Please design the joint between a drone's landing leg and the plate above it.

Datum: a point on the plate's flat underside; x points outward, mm. The leg's axis passes through it and runs outward and down at 45°. The leg is a tube, 22 outside and 20 inside, and should start within 30 of the datum. The plate is 6 thick and 32 wide. Its outer end is at x = 21, and a 22 wide opening in it reaches out to x = −17. It has 4.5 holes for M4 screws from above at x = −6 and 10, y = ±7, and 4.02 holes for dowels at x = −11 and 15, y = 0.

In the worst landing the foot, 319 out and 319 down, is pushed up with 300 N. Side knocks at the foot also try to twist the leg. Each drone has three legs, so we need sixty a year.

The piece is round about the leg's axis except for one slanted face. I turn it from 7075-T6 bar, then mill that face at 45° and drill it in the same setting.

A spigot enters the tube for 35 mm and is bonded, with 0.075 mm a side for adhesive. The foot's load bends it by 300 N x 303 mm = 91 N m at the tube's end. With 19.85 mm outside and a 15 mm bore that gives 175 MPa. The bore saves weight where the load falls off.

The 30 mm head, cut at a slant, gives a seat about 42 mm long, of which 38 mm bears on the plate. Landing prises its inner edge open, so the inner two screws pull hardest, with some 1.4 kN each. Their threads are 7.2 mm deep. Two dowels, pressed into 3.98 mm holes, take the twist.

CAD program (build123d, mm):

```python
"""Leg root. Its axis is z, toward the foot. Four screws take the leg's bending, and two dowels its twist."""

import math
from build123d import *

TUBE = 22  # outside diameter of the leg's tube
TUBE_WALL = 1
LEAD_IN = 0.5
LEG_SLOPE = 45
HEAD_D, HEAD_L, COLLAR_D, COLLAR_L, SPIGOT_L, SPIGOT_BORE = 30, 15, 24, 23, 35, 15  # of a leg's root
LEG_SCREWS = [(x, y) for x in (-6, 10) for y in (7, -7)]
LEG_DOWELS, DOWEL_D, DOWEL_L = [(-11, 0), (15, 0)], 4, 10
DOWEL_PRESS = DOWEL_D - 0.02
DOWEL_HOLE = DOWEL_L / 2 + 1
LOW = (Align.CENTER, Align.CENTER, Align.MIN)
HIGH = (Align.CENTER, Align.CENTER, Align.MAX)
CUT = Mode.SUBTRACT


def section(profile):
    """Half the section of a round piece, from (diameter, z) or (diameter, z, chamfer) corners."""
    with BuildSketch(Plane.XZ, mode=Mode.PRIVATE) as shape:
        Polygon(*[(d / 2, z) for d, z in chamfered(profile)], align=None)
    return shape.sketch


def chamfered(profile):
    points = []
    for k, (d, z, *edge) in enumerate(profile):
        if not edge:
            points.append((d, z))
            continue
        for other in (profile[k - 1], profile[(k + 1) % len(profile)]):
            share = edge[0] / math.hypot((other[0] - d) / 2, other[1] - z)
            points.append((d + (other[0] - d) * share, z + (other[1] - z) * share))
    return points


TAPPED = dict(joint_housing=(6.5, 7.5), joint_hub=(9, 10), pan_housing=(6.5, 7.5), pan_bearing_seat=(8, 9), leg_root=(7.2, 8.4))  # depth of thread and of hole
SPIGOT_D = TUBE - 2 * TUBE_WALL - 0.15
LEG_ROOT_PROFILE = [(0, -HEAD_D / 2 - 1), (HEAD_D, -HEAD_D / 2 - 1), (HEAD_D, HEAD_L + 1, LEAD_IN), (COLLAR_D, HEAD_L + 1), (COLLAR_D, COLLAR_L, 0.3), (SPIGOT_D, COLLAR_L),
                    (SPIGOT_D, COLLAR_L + SPIGOT_L, 1), (SPIGOT_BORE, COLLAR_L + SPIGOT_L), (SPIGOT_BORE, COLLAR_L),
                    (0, COLLAR_L - SPIGOT_BORE / 2 * math.tan(math.radians(20)))]
LEG_FACE = Rot(0, -90 - LEG_SLOPE, 0)  # the slanted face, whose z points up into the plate

with BuildPart() as root:
    revolve(section(LEG_ROOT_PROFILE), Axis.Z)
    with Locations(LEG_FACE):
        Box(2 * HEAD_D, 2 * HEAD_D, HEAD_D, align=LOW, mode=CUT)
        with Locations(*LEG_SCREWS):
            Cylinder(4 / 2, TAPPED["leg_root"][1], align=HIGH, mode=CUT)  # M4
        with Locations(*LEG_DOWELS):
            Cylinder(DOWEL_PRESS / 2, DOWEL_HOLE, align=HIGH, mode=CUT)

result = root.part
```
